Elbow link of a 5 kg robot: it swings on one drive and carries the forearm's. Millimetres from the forearm axis: x forward, z up.

- Swing drive, along y at z −125, 150 N m peak: reducer flange Ø121 seated at y 79, body Ø102, twelve M4 on Ø113. Motor seated at y 47: pilot Ø50, four M5 on Ø70. Motor cover: y 48, three M3 on Ø108.
- Forearm reducer: seat x 81, body Ø74, twelve M3 on Ø84.
- Its motor, 60 square, 100 long: plate at x 19.5, y −53.3; M5 at 18 × 82.
- Upper arm: face y 93. Its Ø30 buffers, y 68 to 97 with a steel core from y 77, at x −26, z −213 and x 49, z −205, stop travel at +95° and −80° respectively.
- Rear cover: x −77, y −9; M4 at 147 × 105.
- Harness: enters at x −14, y 73.5, feeds both motors. Grommet Ø34 × 4, three M4 on Ø41.
- Top: two M6 air outlets, two pads tapped M5. Side, y −93: two M5 for the user's valves.
- Indoors; 1,000 yearly.

Two drives at right angles, 125 mm apart, need accurate seats joined by a stiff shell. An A356 gravity die casting with sand cores gives the closed box. It is heat treated to T6, and the seats are then milled.

- **Box:** 144 × 168 × 126 mm with 6 mm walls, which the die's 1° of draft thins to 4.7 mm at the rear. It stands out further on the motor side: the forearm motor reaches y −83.3 and the wall's inside is at −87.
- **Posts:** cast inside the box, they bring the motor plate's M5 threads to x 19.5, so the motor goes in from the open rear.
- **Foot:** a bracket under the box holds the swing reducer and its motor back to back. A cored way, 50 mm wide, leads the motor's cable down from the box.
- **Stops:** a pad on each flank meets a buffer less than a degree past the stated travel, so normal moves never touch it.
- **Harness entry:** the wall is thickened by 3 mm inside for the M4 threads.

The part in CadQuery (millimetres):

```python
"""Elbow housing. The origin is on J4, the forearm axis, straight above J3, the swing axis."""

import math
import cadquery as cq

ARM_LENGTH = 425
ELBOW_RISE = 125
RANGES = {"J3": (-80, 95)}
DRAFT, STOCK = 1, 3  # castings: degrees from the parting, and metal on faces that are machined
LEAD_IN = 0.5
MARK_WIDTH, MARK_DEPTH, MARK_LENGTH = 2, 1, 8  # witness marks
PITCH = {3: 0.5, 4: 0.7, 5: 0.8, 6: 1, 8: 1.25, 10: 1}
WAYS = {"+X": ((1, 0, 0), (0, 1, 0)), "-X": ((-1, 0, 0), (0, -1, 0)), "+Y": ((0, 1, 0), (-1, 0, 0)),
        "-Y": ((0, -1, 0), (1, 0, 0)), "+Z": ((0, 0, 1), (1, 0, 0))}


def facing(way, x=0, y=0, z=0):
    """The plane of a face that looks that way, upright as seen from outside."""
    normal, x_dir = WAYS[way]
    return cq.Plane((x, y, z), x_dir, normal)


def polar(radius, angle):
    return radius * math.cos(math.radians(angle)), radius * math.sin(math.radians(angle))


def ring(pcd, count, start=0):
    return [polar(pcd / 2, start + 360 * k / count) for k in range(count)]


def corners(width, height):
    return [(u * width / 2, v * height / 2) for u, v in ((1, 1), (-1, 1), (-1, -1), (1, -1))]


def outline(points):
    """A sketch through (u, v) or (u, v, corner radius) points."""
    sketch = cq.Sketch().polygon([p[:2] for p in [*points, points[0]]])
    for u, v, radius in (p for p in points if len(p) == 3):
        sketch = sketch.reset().vertices(cq.selectors.NearestToPointSelector((u, v, 0))).fillet(radius)
    return sketch.reset()


def turn(profile, plane):
    """Revolves (radius, height) points about the plane's normal."""
    section = cq.Plane(plane.origin, plane.xDir, -plane.yDir)
    return cq.Workplane(section).placeSketch(outline(profile)).revolve(360, (0, 0, 0), (0, 1, 0))


def seat(face, faced, steps=()):
    """Round steps sunk in a face: (diameter, depth from the face, has a lead-in). The face is cleaned up to the diameter 'faced'."""
    profile, floor = [(0, 2 * STOCK), (faced / 2, 2 * STOCK), (faced / 2, 0)], 0
    for d, depth, lead in steps:
        profile += [(d / 2 + LEAD_IN, floor), (d / 2, floor - LEAD_IN)] if lead else [(d / 2, floor)]
        floor = -depth
        profile.append((d / 2, floor))
    return turn([*profile, (0, floor)], face)


def threads(face, spots, d, depth):
    """Like tapped holes in one face, with the thread's diameter and length."""
    thread = cq.Workplane(face).pushPoints(spots).circle(d / 2).extrude(-depth)
    drilled = cq.Workplane(face).pushPoints(spots).circle((d - PITCH[d]) / 2).extrude(-depth - 2.5 * PITCH[d])
    return thread.union(drilled)


def mark(face):
    """A witness mark: a groove along the face's x."""
    return cq.Workplane(face).workplane(offset=-MARK_DEPTH).slot2D(MARK_LENGTH + MARK_WIDTH, MARK_WIDTH).extrude(3 * MARK_DEPTH)


# Flanged AC servo
SERVO_400_PILOT, SERVO_400_SPOTS, SERVO_400_SCREW = 50, ring(70, 4, 45), 5
# Closed reducers; the depth is that of the body below the flange
REDUCER_3_OD, REDUCER_3_BODY, REDUCER_3_DEPTH = 121, 102, 18
REDUCER_3_SPOTS, REDUCER_3_SCREW = ring(113, 12, 15), 4
REDUCER_4_OD, REDUCER_4_BODY, REDUCER_4_DEPTH = 95, 74, 25.5
REDUCER_4_SPOTS, REDUCER_4_SCREW = ring(84, 12, 15), 3

GROMMET, CABLE_HOLE = (34, 4), 28  # the flange of the bundle's grommet: diameter, depth of its seat; the hole under it
AIR_BOSS = (16, 5)
BUFFER_D = 30
FITTING_D = 56
FITTING_SPOTS = [polar(20.5, a) for a in (-135, -90, -45)]
ELBOW_HUB_Y, J3_SEAT_Y, J3_MOTOR_Y = 92, 79, 47
ARM_BUFFERS = [(49, ARM_LENGTH - 80), (-26, ARM_LENGTH - 88)]
ELBOW_REAR, ELBOW_FRONT, ELBOW_NEAR, ELBOW_FAR, ELBOW_HEIGHT, ELBOW_CORNER, ELBOW_WALL = -77, 67, -93, 75, 126, 14, 6
ELBOW_MID = (ELBOW_NEAR + ELBOW_FAR) / 2
BRACKET_NEAR, J3_RECESS_D, J3_RECESS_Y = 37, 122, 48
BRACKET_SWEEP = ((BRACKET_NEAR, -61.5, 65), (-30, -61.5))  # y, z of its near edge, which sweeps into the box
J3_RECESS_TOP, J3_RECESS_CORNER = 61, 12
J3_STOP, J3_STOP_LEANS = (8, 64, 91, 0.5), (25, 12)  # pads that meet the arm's buffers over their steel cores: how far the face runs on past the contact, from and to in y, degrees past the range; front and rear
NECK_D, J4_SEAT_X = 110, 81
ELBOW_COVER_SPOTS = corners(147, 105)
ELBOW_PADS, ELBOW_PAD = [(20, 48), (26, -45)], (22, 4.5)
BLANK_AT, BLANK_SIZE = (48, -9), (22, 42)
ELBOW_HOLE_X = -14
J3_DISC_SPOTS = [polar(54, a) for a in (15, -90, 165)]
J3_PAD, FITTING_BOSS = (64, 14), (52, 3)  # under the motor: side and corner radius; inside the wall, for the fitting's threads
J3_CABLE_WAY = ((47, -50), (47, -92), (57, -92), (57, -72), (66, -66), (66, -50)), 50  # cored from the box to under the J3 cover, and wide enough for the plug: y and z, width
J4_CENTRES = 53.3
J4_PLATE, J4_PLATE_CORNER, J4_MOTOR_X, J4_PLATE_SPOTS = (62, 98, 5), 15, 14.5, corners(18, 82)

J3_AXIS = facing("-Y", z=-ELBOW_RISE)
J3_MOTOR_FACE = facing("-Y", 0, J3_MOTOR_Y, -ELBOW_RISE)
J3_RECESS_FACE = facing("-Y", 0, J3_RECESS_Y, -ELBOW_RISE)
J4_SEAT_FACE = facing("+X", J4_SEAT_X)
J4_PLATE_FACE = facing("-X", J4_MOTOR_X + J4_PLATE[2], -J4_CENTRES)
FITTING_FACE = facing("+Y", ELBOW_HOLE_X, ELBOW_FAR - 1.5)
BLANK_FACE = facing("+Z", *BLANK_AT, ELBOW_HEIGHT / 2 - 2)

# Seats: face, faced diameter, steps
ELBOW_J3_SEAT = (facing("+Y", 0, ELBOW_HUB_Y, -ELBOW_RISE), 2 * ELBOW_FRONT + 6,
                 ((REDUCER_3_OD + 2, ELBOW_HUB_Y - J3_SEAT_Y, False),
                  (REDUCER_3_BODY, ELBOW_HUB_Y - J3_SEAT_Y + REDUCER_3_DEPTH + 1, True),
                  (SERVO_400_PILOT, ELBOW_HUB_Y - J3_MOTOR_Y + 3, False)))
J3_MOTOR_SEAT = (J3_MOTOR_FACE, 84)
ELBOW_J4_SEAT = (J4_SEAT_FACE, NECK_D + 4, ((REDUCER_4_BODY, 32, True),))
ELBOW_FITTING_SEAT = (FITTING_FACE, FITTING_D + 1, ((*GROMMET, True), (CABLE_HOLE, ELBOW_WALL + FITTING_BOSS[1], False)))

# Threads: face, spots, diameter, length
J3_THREADS = (facing("+Y", 0, J3_SEAT_Y, -ELBOW_RISE), REDUCER_3_SPOTS, REDUCER_3_SCREW, 10)
J3_MOTOR_THREADS = (J3_MOTOR_FACE, SERVO_400_SPOTS, SERVO_400_SCREW, 8.5)
J3_DISC_THREADS = (J3_RECESS_FACE, J3_DISC_SPOTS, 3, 6)
J3_PLUGS = (J3_RECESS_FACE, [(-40, 0), (40, 0)], 10, J3_SEAT_Y - REDUCER_3_DEPTH - J3_RECESS_Y)  # grease inlet and outlet, under the cover
J4_THREADS = (J4_SEAT_FACE, REDUCER_4_SPOTS, REDUCER_4_SCREW, 8)
J4_PLATE_THREADS = (J4_PLATE_FACE, J4_PLATE_SPOTS, 5, 10)
ELBOW_COVER_THREADS = (facing("-X", ELBOW_REAR, ELBOW_MID), ELBOW_COVER_SPOTS, 4, 10)
ELBOW_FITTING = (FITTING_FACE, FITTING_SPOTS, 4, 8)
ELBOW_SIDE_THREADS = (facing("-Y", 22, ELBOW_NEAR, 3), [(0, -13.5), (0, 13.5)], 5, ELBOW_WALL + 1)  # for the user's valves; blanked
ELBOW_PAD_THREADS = (facing("+Z", z=ELBOW_HEIGHT / 2 + ELBOW_PAD[1]), ELBOW_PADS, 5, 6)
AIR_OUTLETS = (BLANK_FACE, [(-3, -10), (-3, 10)], 6, ELBOW_WALL - 2 + AIR_BOSS[1] + 1)  # under the blank, which peels off

ELBOW_MARK = facing("-X", -ELBOW_FRONT, ELBOW_HUB_Y - MARK_LENGTH / 2, -ELBOW_RISE)
NECK_MARK = facing("-Y", J4_SEAT_X, -NECK_D / 2)


def j3_stop(buffer, end, lean):
    """A pad on the elbow's flank, J3 at the origin. Its face leans over the buffer, so that it meets it far from the axis."""
    half, start, stop, past = J3_STOP
    side = -math.copysign(1, end)
    x, y = buffer[0], buffer[1] - ARM_LENGTH
    x, y = polar(math.hypot(x, y), math.degrees(math.atan2(y, x)) + side * past - end)
    normal, along = cq.Vector(*polar(1, -lean)), cq.Vector(*polar(1, 90 - lean))
    touch = cq.Vector(abs(x), y) - normal * (BUFFER_D / 2)
    low, top = touch - along * (4 * half), touch + along * half
    points = [(low.x, low.y), (top.x, top.y, 5), (top.x - 12, top.y + 12, 5), (0, top.y + 13), (0, low.y)]
    pad = outline([(side * u, *rest) for u, *rest in points])
    return cq.Workplane(facing("-Y", 0, start, -ELBOW_RISE)).placeSketch(pad).extrude(start - stop)


def elbow_skin():
    half = ELBOW_HEIGHT / 2
    web = outline([(ELBOW_FAR, -half + 18), (ELBOW_FAR, -200), (BRACKET_NEAR, -200), *BRACKET_SWEEP, (BRACKET_SWEEP[-1][0], -half + 18)])
    bracket = (
        cq.Workplane("YZ").placeSketch(web).extrude(ELBOW_FRONT + 1, taper=DRAFT)
        .mirror("YZ", union=True)
        .intersect(
            cq.Workplane(facing("-Y", 0, 100, -ELBOW_RISE / 2))
            .slot2D(ELBOW_RISE + 2 * ELBOW_FRONT, 2 * ELBOW_FRONT, 90)
            .extrude(200)
        )
    )

    section = cq.Sketch().rect(ELBOW_FAR - ELBOW_NEAR, ELBOW_HEIGHT).vertices().fillet(ELBOW_CORNER).reset()
    parting = cq.Workplane("YZ", origin=(0, ELBOW_MID, 0))
    front = parting.placeSketch(section).extrude(ELBOW_FRONT, taper=DRAFT).faces(">X").edges().fillet(2)
    rear = cq.Workplane("YZ", origin=(0, ELBOW_MID, 0)).placeSketch(section).extrude(ELBOW_REAR - STOCK, taper=DRAFT)
    hub = turn([(0, -60), (ELBOW_FRONT, -60), (ELBOW_FRONT, -ELBOW_HUB_Y - 2), (0, -ELBOW_HUB_Y - 4)], J3_AXIS)
    neck = turn([(0, ELBOW_FRONT - 1), (NECK_D / 2 + 4, ELBOW_FRONT - 1), (NECK_D / 2 + 4, ELBOW_FRONT),
                 (NECK_D / 2 + 0.3, ELBOW_FRONT + 3, 4), (NECK_D / 2, J4_SEAT_X + STOCK), (0, J4_SEAT_X + STOCK)], facing("+X"))
    skin = front.union(rear).union(bracket).union(hub).union(neck)

    for stop in zip(ARM_BUFFERS, RANGES["J3"], J3_STOP_LEANS):
        skin = skin.union(j3_stop(*stop))
    for spot in ELBOW_PADS:
        skin = skin.union(turn([(0, -3), (ELBOW_PAD[0] / 2 + 1, -3), (ELBOW_PAD[0] / 2 - 1, ELBOW_PAD[1], 3), (0, ELBOW_PAD[1])],
                               facing("+Z", *spot, half)))

    blank_recess = cq.Workplane(BLANK_FACE).rect(BLANK_SIZE[0] + 1, BLANK_SIZE[1] + 1).extrude(STOCK).edges("|Z").fillet(3.5)
    return skin.cut(blank_recess).cut(mark(NECK_MARK))


def elbow_room():
    half, wall = ELBOW_HEIGHT / 2 - ELBOW_WALL, ELBOW_WALL
    section = (
        cq.Sketch()
        .rect(ELBOW_FAR - ELBOW_NEAR - 2 * wall, 2 * half)
        .push(ELBOW_COVER_SPOTS).circle(6.5, mode="s")
        .reset().clean()
        .vertices("<X or >X or <Y or >Y").fillet(3)
        .reset()
    )
    room = (
        cq.Workplane(facing("-X", ELBOW_FRONT - wall, ELBOW_MID))
        .placeSketch(section)
        .extrude(ELBOW_FRONT - wall - ELBOW_REAR + 40)
    )
    room = room.cut(cq.Workplane(facing("+X", J4_SEAT_X - REDUCER_4_DEPTH)).circle(REDUCER_4_OD / 2 + 1).extrude(15))
    for side in (-1, 1):  # posts for the J4 motor plate
        room = room.cut(
            cq.Workplane(J4_PLATE_FACE).workplane(offset=2)
            .center(0, side * (34 + half + 6) / 2)
            .rect(34, half + 6 - 34)
            .extrude(-50)
            .edges("|X").fillet(4)
        )
    room = room.union(cq.Workplane(facing("+X", 40)).circle(REDUCER_4_BODY / 2 - STOCK).extrude(70))
    room = room.cut(cq.Workplane(facing("-Y", ELBOW_HOLE_X, ELBOW_FAR)).circle(FITTING_BOSS[0] / 2).extrude(wall + FITTING_BOSS[1]))
    face, spots, _, depth = AIR_OUTLETS
    room = room.cut(cq.Workplane(face).pushPoints(spots).circle(AIR_BOSS[0] / 2).extrude(1 - depth))

    # Round below J3, and square above it
    radius = J3_RECESS_D / 2
    room = room.union(
        cq.Workplane(J3_RECESS_FACE)
        .moveTo(-radius, 0)
        .threePointArc((0, -radius), (radius, 0))
        .lineTo(radius, J3_RECESS_TOP)
        .lineTo(-radius, J3_RECESS_TOP)
        .close()
        .extrude(J3_RECESS_Y + 10)
        .edges("|Y and >Z").fillet(J3_RECESS_CORNER)
    )
    room = room.cut(
        cq.Workplane(J3_RECESS_FACE)
        .rect(J3_PAD[0], J3_PAD[0])
        .extrude(J3_RECESS_Y - J3_MOTOR_Y + 2)
        .edges("|Y").fillet(J3_PAD[1])
    )
    pilot, body = SERVO_400_PILOT / 2 - STOCK, REDUCER_3_BODY / 2 - STOCK
    room = room.union(turn([(0, -40), (pilot, -40), (pilot, -63), (body, -63), (body, -82),
                            (REDUCER_3_OD / 2 - 2, -82), (REDUCER_3_OD / 2 - 2, -115), (0, -115)], J3_AXIS))
    way, width = J3_CABLE_WAY
    return room.union(cq.Workplane("YZ", origin=(-width / 2, 0, 0)).polyline(list(way)).close().extrude(width))


elbow = elbow_skin().cut(elbow_room())
elbow = elbow.cut(cq.Workplane("YZ", origin=(ELBOW_REAR, 0, 0)).rect(600, 600).extrude(-10 * STOCK))

j4_plate_recess = (
    cq.Workplane(J4_PLATE_FACE)
    .rect(J4_PLATE[0] + 2, J4_PLATE[1] + 2)
    .extrude(STOCK)
    .edges("|X").fillet(J4_PLATE_CORNER + 1)
)
elbow = elbow.cut(j4_plate_recess)

for place in (ELBOW_J3_SEAT, J3_MOTOR_SEAT, ELBOW_J4_SEAT, ELBOW_FITTING_SEAT):
    elbow = elbow.cut(seat(*place))
for holes in (J3_THREADS, J3_MOTOR_THREADS, J3_DISC_THREADS, J4_THREADS, J4_PLATE_THREADS, ELBOW_COVER_THREADS,
              ELBOW_FITTING, ELBOW_SIDE_THREADS, ELBOW_PAD_THREADS, AIR_OUTLETS, J3_PLUGS):
    elbow = elbow.cut(threads(*holes))
elbow = elbow.cut(mark(ELBOW_MARK))

result = elbow
```
